We need the piece that joins each upright of a welding positioner to its base; 300 a year. The upright is a rectangular steel tube, 50 x 100 mm outside with 3 mm walls and 5 mm outer corners. It stands square on this piece, and their centres are in line.

Below lies a flat 12 mm base plate. It has four countersunk holes for M8 screws, at 26 mm across and 72 mm along the tube's long side, centred on the tube. The screws come up from below and reach 13 mm above the plate. The base must stay removable, because the uprights are machined without it.

The tube's lower end is 12 mm above the base plate. The worst working load is a 125 N m moment along the 100 mm side. It is used indoors, in a welding shop.

The tube's 3 mm wall is too thin to hold the M8 screws, so its end needs a solid plate. I cut it from S235, which welds to the tube without preheating, and give it the tube's own outline of 50 x 100 mm with 5 mm corners. The seam can then be ground flush.

The 12 mm thickness fills the gap and gives the M8 screws one and a half diameters of thread. The 125 N m moment pulls on two screws, 72 mm from the other pair: 125/0.072/2 = 0.87 kN each, which is light for M8.

The four holes are 5 mm clear of the tube's inner walls at the sides and 7 mm at the ends, so the screw tips rise freely into the tube. They are tapped after welding, so heat can't pull the threads out of place.

CAD program (CadQuery, mm):

```python
"""Post foot."""

import cadquery as cq

POST_W = 50
POST_D = 100
POST_R = 5
CAP_T = 12
POST_SCREWS = (26, 72)  # M8 screws from below: the base plate goes on after the uprights are machined

result = (
    cq.Workplane("XY")
    .rect(POST_W, POST_D)
    .extrude(CAP_T)
    .edges("|Z")
    .fillet(POST_R)
    .faces(">Z")
    .workplane(origin=(0, 0, CAP_T))
    .rarray(*POST_SCREWS, 2, 2)
    .hole(8)
)
```
